A thin shaft runs down between two robot rods to a universal joint. This part connects the two. Distances are from the joint's centre, up along the shaft.

- Joint yoke: ends at 40 mm, with a 12 mm bore that is 12.5 deep. A 4 mm pin hole crosses it at 34 mm.
- Shaft: a plain 12 mm bar of hardened and tempered stainless steel, ending at 81 mm. It is to stay undrilled.
- Two springs cross at 70 mm, one on each side, with 21 mm between them.
- Torque: 13 Nm peak, in both directions, at up to 2000 rpm.
- The joint must come off the shaft for service.
- Exposed to wash water.
- 200 a year.

The undrilled shaft calls for a bond, and the removable yoke for a pin, so the part is a sleeve at one end and a spigot at the other.

It is turned from 15 mm bright bar of stainless 303, whose own surface serves as the outside. At that size it passes the two springs with 3 mm to spare on each side.

The shaft is bonded 45 mm deep in a 12.1 mm bore. At 13 Nm the glue has 13,000 / (2π × 6² × 45) = 1.3 MPa of shear. The wall there is 1.45 mm.

The spigot is 11.96 mm across and 12 long, so it enters the yoke fully without touching the bore's end. A 4 mm cross hole, 6 mm from the shoulder and reamed in a jig, takes the pin. The pin's two sections carry 1080 N each, 86 MPa. The sleeve is 86 mm long without the spigot.

The model, in CadQuery:

```python
"""Shaft end; z runs up the shaft from the shoulder, which lies 40 mm from the joint's centre."""

import cadquery as cq

SHAFT_D = 12
SLEEVE_D, SLEEVE_L, SLEEVE_LAP = 15, 86, 45
YOKE_L = 40
YOKE_BORE = 12
YOKE_SPIGOT_L = 12
YOKE_PIN_AT = 34
YOKE_PIN_D = 4

SHAFT_END = [
    (0, -YOKE_SPIGOT_L),
    (YOKE_BORE / 2 - 0.52, -YOKE_SPIGOT_L),
    (YOKE_BORE / 2 - 0.02, 0.5 - YOKE_SPIGOT_L),
    (YOKE_BORE / 2 - 0.02, 0),
    (SLEEVE_D / 2, 0),
    (SLEEVE_D / 2, SLEEVE_L - 1),
    (SLEEVE_D / 2 - 0.6, SLEEVE_L),
    (0, SLEEVE_L),
]

pin_hole = (
    cq.Workplane("XZ", origin=(0, 0, YOKE_PIN_AT - YOKE_L))
    .circle(YOKE_PIN_D / 2)
    .extrude(YOKE_BORE / 2, both=True)
)

end = (
    cq.Workplane("XZ")
    .polyline(SHAFT_END)
    .close()
    .revolve(360, (0, 0, 0), (0, 1, 0))
    .faces(">Z")
    .workplane(origin=(0, 0, SLEEVE_L))
    .hole(SHAFT_D + 0.1, SLEEVE_LAP)
    .cut(pin_hole)
)

result = end
```
